Four identical parts hold the motors of a rental quadcopter out from its body, two of them turned over, so 2,000 a year are needed plus cheap crash spares. Taking the motor axis as origin and x outward, the motor sits on top on feet spanning 32 mm, held from below by four M3 screws on a 19 mm circle at 45 degrees to x, with a spinning 5.7 mm screw head reaching 0.45 mm below its seat; two flat plates clamp the inner end with M3 screws at (-178, 0) and (-183.8, 10.5), and the neighbouring arm butts along the line from (-207.6, 0.6) to (-193.8, 22.7). The motor lifts with up to 31 N, and an 11.6 mm wide lead guard is taped along the top.

This is a cantilever with a flat pad at one end and a clamped foot at the other, so I cut it from sheet. Phenolic laminate would keep spares cheap, but it bends too far, so the sheet is carbon-fibre laminate, routed with at least half its fibres along the beam.

The beam is 16.5 mm wide, which carries the guard with room for tape, and 7 mm thick. At the outer root hole the foot is already 21 mm wide, and the nominal stress is 31 x 178 / (17.8 x 7²/6) = 38 MPa. A 5 mm sheet would see 74 MPa and bend nearly three times as far. Stiffness settles the material: at phenolic's 7 GPa the motor end would rise 18 mm, too much for controlled flight at full throttle. The same outline in 7 mm carbon-fibre laminate, at about 50 GPa along the beam, rises 2.5 mm. A spare costs more than in phenolic, but it too is cut from the carbon-fibre laminate: no arm is made in the softer sheet.

The pad widens to about 34 mm under the motor's feet, and a 9 mm hole clears the spinning screw head. The foot spreads to 26 mm where it meets its neighbour, so the pair brace each other. Screw holes have lead-ins on both faces, because the same part is used either way up.

The part in build123d (millimetres):

```python
"""Arm."""

import math
from build123d import *

M3_HOLE = 3.2
LEAD_IN = 0.3
ARM_T = 7  # carbon-fibre laminate, at least half its fibres along x
MID_POST = (15, 43)
DIAGONAL, DIAGONAL_ANGLE, BEAM_ANGLE = 440, 36.7, 32  # angles from the frame's x axis, not the arm's
MOTOR_X = DIAGONAL / 2 * math.cos(math.radians(DIAGONAL_ANGLE))
MOTOR_Y = DIAGONAL / 2 * math.sin(math.radians(DIAGONAL_ANGLE))
BEAM_W, ROOT_SCREW = 16.5, 178  # the outer root screw's distance from the motor
ROOT_Y, ROOT_GAP = (22, 48), 0.05  # the foot, which meets its neighbour on the centre line
PAD_EDGE = [(-27, BEAM_W / 2, 25), (-13, 13, 4), (-9.5, 17.5, 3), (-4, 16.5, 3), (0, 13, 3), (4, 16.5, 3), (9.5, 17, 3), (12, 12.5, 2), (19, 12, 12), (29.5, 4, 5)]
MOTOR_PCD, SHAFT_RELIEF = 19, 9  # the standard "19 x 19" motor pattern: 4 x M3, 19 across the centre


def rounded(corners):
    """A face through corners (x, y, radius)."""
    arcs = []
    for k, (x, y, r) in enumerate(corners):
        p = Vector(x, y)
        a, b = ((Vector(*corners[(k + step) % len(corners)][:2]) - p).normalized() for step in (-1, 1))
        half = math.radians(a.get_angle(b)) / 2
        arcs.append((p + a * (r / math.tan(half)), p + (a + b).normalized() * (r / math.sin(half) - r), p + b * (r / math.tan(half))) if r else (p, p, p))
    edges = [Edge.make_three_point_arc(*arc) for arc in arcs if arc[0] != arc[2]]
    edges += [Edge.make_line(one[2], other[0]) for one, other in zip(arcs, arcs[1:] + arcs[:1])]
    face = Face(Wire.combine(edges)[0])
    return face if face.normal_at().Z > 0 else -face


def in_arm(x, y):
    """A point of the frame (origin at the craft's centre, x to its left, y to its tail) in the rear left arm's own x, y."""
    p = Vector(x - MOTOR_X, y - MOTOR_Y).rotate(Axis.Z, -BEAM_ANGLE)
    return p.X, p.Y


def turned(*profile):
    """A half section (radius, z), to revolve about z."""
    return Plane.XZ * Face(Wire.make_polygon(profile))


def screw_hole(thick, both=False):
    """An M3 clearance hole through a plate, with a lead-in above, or on both faces."""
    r = M3_HOLE / 2
    below = [(r + LEAD_IN, 0), (r, LEAD_IN)] if both else [(r, 0)]
    return Solid.revolve(turned((0, 0), *below, (r, thick - LEAD_IN), (r + LEAD_IN, thick), (0, thick)), 360, Axis.Z)


with BuildPart() as arm:
    with BuildSketch():
        foot = [in_arm(ROOT_GAP, y) for y in ROOT_Y]
        slope = math.tan(math.radians(BEAM_ANGLE))
        flanks = [(x - (edge - y) / slope, edge) for (x, y), edge in zip(foot, (-BEAM_W / 2, BEAM_W / 2))]
        pad = PAD_EDGE + [(x, -y, r) for x, y, r in reversed(PAD_EDGE)]
        add(rounded(pad + [(*flanks[0], 8), (*foot[0], 2), (*foot[1], 2), (*flanks[1], 15)]))
    extrude(amount=ARM_T)
    Hole(SHAFT_RELIEF / 2)
    with Locations(*PolarLocations(MOTOR_PCD / 2, 4, 45), (-ROOT_SCREW, 0), in_arm(*MID_POST)):
        add(screw_hole(ARM_T, both=True), mode=Mode.SUBTRACT)

result = arm.part
```
